- Datum: motor axis, level with the arm's axis; the arm comes from -x; mm.
- Job: join a propeller motor to the end of a round arm.
- Arm: tube, 16 outside and 14 inside, ending at x = -37. A hollow 4 mm dowel with an M3 screw inside crosses it vertically at x = -52, in a 4.05 mm hole.
- Motor: sits on top, four M4 screws from below on a 30 mm circle, 9 mm washers. Its shaft end needs an 8 mm hole.
- Three 3.5 mm leads go from the motor into the tube.
- Lift 25 N, torque 1.2 N m, 3,000 to 8,000 rpm.
- The motor's face must stay within 1° of the arm's cross holes.
- Number a year: 12,000. Owners may remove the screw with a hex key only.

The lift bends the neck where the tube ends with 25 x 37 = 0.93 N m, and the shape has to bring that back into the socket. I mould it in PA6-GF30, pulled up and down, with one slide for the socket.

The disc is 45 mm across with a 4.5 mm floor, flat underneath for the washers. A rim, radial ribs and two keels stiffen it, and the rim deepens toward the socket. Four diagonal slots take M4 on 30 mm and reach inward for M3 motors. Short slots between them are vents.

The socket is 24 mm long, 20 mm outside, and slit for 20 mm so the cross screw can close it. Friction alone would let the motor lean, so the dowel is pressed into a 3.95 mm hole, reamed square to the motor's face. Below it a hex pocket holds the lock nut, so a single key is enough.

A window 8 x 8.5 mm in the nose, with a ramp, passes the leads, which bundle to 7.5 mm.

The model, in build123d:

```python
"""Motor paddle. About the motor's axis, level with the tube's; the arm comes from -x."""

import math
from build123d import *

draft_angle = 1
nut_af = 5.5
nut_play = 0.15
motor_r = 315
tube_length = 220
tube_r = 58
end_play = 0.5
paddle_screw_r = 263
seat_d, sleeve_d, slit_w, lead_in = 16.1, 20, 1, 0.4
dowel_grip = 3.95
rib_t = 1.6
lead_hole = 13.5
disc_r, disc_top, disc_bottom, rim_t = 22.5, 3, -5, 2
disc_floor = -1.5  # flat under the slots for the 9 mm washers of the motor's screws
mouth_x, neck_x, nose_x, slit_l = -60.5, -34, -25, 20
socket_floor_x = tube_r + tube_length + end_play - motor_r
paddle_screw_x = paddle_screw_r - motor_r
head_boss_d, head_boss_z, nut_boss_d, nut_boss_z = 8.5, 11.2, 9, -12.5
head_seat_d, head_seat_z, nut_seat_z = 5.8, 10, -9.5  # the M3 x 25 stands three pitches past its lock nut
window_w, window_end, ramp_end = 8.5, -28, -20
shaft_hole = 8.5
motor_slot = ((8, 0), 3.3 / 2, (15.5, 0), 4.5 / 2)  # on the diagonals: 4 x M4 on the standard 30 mm circle, and M3 on circles of 16 to 25 mm
vents = [(90, 9, 12, 4.5), (0, 9.5, 12, 5)]  # angle, from, to, width
pin_holes, pin_hole_d = [(15, 10), (-2, 18), (-18.5, 9.5)], 1.6
belly = [(-40, -9.5), (-9, disc_bottom)]  # the rim deepens toward the socket
flare = [(-41, 9.5), (-9, 22.5)]  # and blends into it along this cone
keel_v, keel_x = 5.5, (-36, -13.5)
paddle_ribs, paddle_rib_from = (22.5, 67.5, 112.5), 13


def polar(r, angle, centre=(0, 0)):
    return centre[0] + r * math.cos(math.radians(angle)), centre[1] + r * math.sin(math.radians(angle))


def rounded_polygon(points, radius):
    """A face through the points; a third number on a point is that corner's own radius, 0 for sharp."""
    with BuildSketch(mode=Mode.PRIVATE) as shape:
        Polygon(*[p[:2] for p in points], align=None)
        for x, y, *own in points:
            if r := own[0] if own else radius:
                fillet(shape.vertices().sort_by_distance((x, y, 0))[0], r)
    face = shape.sketch.face()
    return face if face.normal_at().Z > 0 else -face


def teardrop(a, ra, b, rb):
    """Two circles and their outer tangents."""
    heading = math.degrees(math.atan2(b[1] - a[1], b[0] - a[0]))
    spread = math.degrees(math.acos((ra - rb) / math.dist(a, b)))
    with BuildSketch(mode=Mode.PRIVATE) as shape:
        with BuildLine():
            big = ThreePointArc(polar(ra, heading + spread, a), polar(ra, heading + 180, a), polar(ra, heading - spread, a))
            small = ThreePointArc(polar(rb, heading - spread, b), polar(rb, heading, b), polar(rb, heading + spread, b))
            Line(big @ 1, small @ 0)
            Line(small @ 1, big @ 0)
        make_face()
    return shape.sketch.face()


def drafted(face, height, angle=draft_angle):
    """The face raised along z by height, its sides leaning in by angle (out, if that is negative)."""
    with BuildPart(mode=Mode.PRIVATE) as body:
        extrude(face, abs(height), dir=(0, 0, math.copysign(1, height)))
        sides = [f for f in body.faces() if abs(f.normal_at().Z) < 0.5]
        draft(sides, Plane(face.center(), z_dir=(0, 0, math.copysign(1, height))), angle)
    return body.part


def turned_x(profile):
    """A solid of revolution about x, from (x, radius) points."""
    with BuildPart(mode=Mode.PRIVATE) as body:
        with BuildSketch():
            Polygon((profile[0][0], 0), *profile, (profile[-1][0], 0), align=None)
        revolve(axis=Axis.X)
    return body.part


def tube_seat(mouth, floor, taper=0):
    """The room for an arm tube, from its lead-in to the drill's cone. taper: how much narrower the mould leaves its floor."""
    way, r, stock = math.copysign(1, floor - mouth), seat_d / 2, taper / 10
    step = r - lead_hole / 2
    return turned_x([(mouth - way, r + lead_in), (mouth, r + lead_in), (mouth + way * (lead_in + stock), r - stock), (floor + way * 0.3 * taper, r - taper / 2), (floor + way * 0.6 * step, r - step)])


def slit(mouth, root):
    """The level cut through both sides of a collar; it opens a little toward the mouth."""
    out = math.copysign(1, mouth - root)
    with BuildPart(mode=Mode.PRIVATE) as cut:
        with BuildSketch(Plane.XZ):
            Polygon((root, -slit_w / 2), (mouth + out, -slit_w / 2 - 0.2), (mouth + out, slit_w / 2 + 0.2), (root, slit_w / 2), align=None)
        extrude(amount=sleeve_d / 2 + 1, both=True)
    return cut.part


def paddle_outline(inset=0):
    return teardrop((0, 0), disc_r - inset, (neck_x + 3.5, 0), sleeve_d / 2 - 0.5 - inset)


def lead_room():
    """The hollow in the socket's nose, where the motor leads turn into the tube."""
    return turned_x([(socket_floor_x - 1, lead_hole / 2 + 0.3), (neck_x + 1, lead_hole / 2), (window_end - 1.5, window_w / 2 - 0.5)])


taper = 0
cross_hole = dowel_grip

sleeve_r = sleeve_d / 2
with BuildSketch() as ribs:
    for angle in paddle_ribs:
        for side in (1, -1):
            with Locations(Location(polar((paddle_rib_from + disc_r - 1) / 2, side * angle), side * angle)):
                Rectangle(disc_r - 1 - paddle_rib_from, rib_t)
with BuildSketch() as keels:  # they carry the disc back to the socket
    with Locations((sum(keel_x) / 2, keel_v), (sum(keel_x) / 2, -keel_v)):
        Rectangle(keel_x[1] - keel_x[0], rim_t + 0.3)
with BuildSketch() as openings:
    Circle(shaft_hole / 2)
    with PolarLocations(0, 4, 45):
        add(teardrop(*motor_slot))
    for angle, start, end, width in vents:
        with PolarLocations((start + end) / 2, 2, angle):
            SlotCenterToCenter(end - start, width)
window_start = socket_floor_x + end_play
window = rounded_polygon([(window_start, -window_w / 2, 3.5), (window_end, -window_w / 2), (window_end, window_w / 2), (window_start, window_w / 2, 3.5)], 2)
with BuildPart() as paddle:
    add(drafted(paddle_outline(), disc_top, 2 * draft_angle))
    add(drafted(paddle_outline(), -sleeve_r, 2 * draft_angle))
    fillet(paddle.edges().group_by(Axis.Z)[-1], 0.8)
    add(drafted(Pos(0, 0, disc_floor) * paddle_outline(rim_t + 0.3), -sleeve_d, -0.6 * draft_angle), mode=Mode.SUBTRACT)  # hollow below
    for rib in ribs.faces():
        add(drafted(rib, disc_bottom + 0.5))
    for keel in keels.faces():
        add(drafted(keel, -sleeve_r))
    with BuildSketch(Plane.XZ):
        Polygon(*belly, (sleeve_d + disc_r, disc_bottom), (sleeve_d + disc_r, -sleeve_d), (belly[0][0], -sleeve_d), align=None)
    extrude(amount=2 * disc_r, both=True, mode=Mode.SUBTRACT)
    add(turned_x([*flare, (0, 2 * disc_r), (2 * disc_r, 2 * disc_r)]), mode=Mode.INTERSECT)
    with BuildSketch():
        with BuildLine():
            Polyline((nose_x, 0), (mouth_x, 0), (mouth_x, sleeve_r - 0.6), (mouth_x + 0.6, sleeve_r), (neck_x, sleeve_r))
            TangentArc((neck_x, sleeve_r), (nose_x, 2), tangent=(1, 0))
            Line((nose_x, 2), (nose_x, 0))
        make_face()
    revolve(axis=Axis.X)
    with Locations((paddle_screw_x, 0, 0)):
        Cone(head_boss_d / 2 + 2.5, head_boss_d / 2, head_boss_z, align=(Align.CENTER, Align.CENTER, Align.MIN))
        Cone(nut_boss_d / 2, nut_boss_d / 2 + 3, -nut_boss_z, align=(Align.CENTER, Align.CENTER, Align.MAX))
    fillet(paddle.edges().group_by(Axis.Z)[-1], 0.8)
    with Locations((paddle_screw_x, 0, head_boss_z)):
        CounterBoreHole(cross_hole / 2, head_seat_d / 2, head_boss_z - head_seat_z)
    with BuildSketch(Plane.XY.offset(nut_seat_z)):
        with Locations((paddle_screw_x, 0)):
            RegularPolygon((nut_af + nut_play) / 2, 6, major_radius=False)
    extrude(amount=nut_boss_z - nut_seat_z, mode=Mode.SUBTRACT)
    add(tube_seat(mouth_x, socket_floor_x, taper), mode=Mode.SUBTRACT)
    add(lead_room(), mode=Mode.SUBTRACT)
    add(slit(mouth_x, mouth_x + slit_l), mode=Mode.SUBTRACT)
    for way in (1, -1):
        add(drafted(window, way * sleeve_d, -draft_angle), mode=Mode.SUBTRACT)
    with BuildSketch(Plane.XZ):  # ramp for the motor leads
        Polygon((window_end - 3, disc_top - 2), (ramp_end + 0.5, disc_top + 0.1), (ramp_end + 0.5, sleeve_d), (window_end - 3, sleeve_d), align=None)
    extrude(amount=window_w / 2 - 0.3, both=True, mode=Mode.SUBTRACT)
    for opening in openings.faces():
        for level in (disc_top, disc_floor):
            add(drafted(opening, level, -draft_angle), mode=Mode.SUBTRACT)
    with Locations(*[(x, side * y, disc_floor) for x, y in pin_holes for side in (1, -1)]):
        Cylinder(pin_hole_d / 2, disc_top - disc_floor, align=(Align.CENTER, Align.CENTER, Align.MIN), mode=Mode.SUBTRACT)

result = paddle.part
```
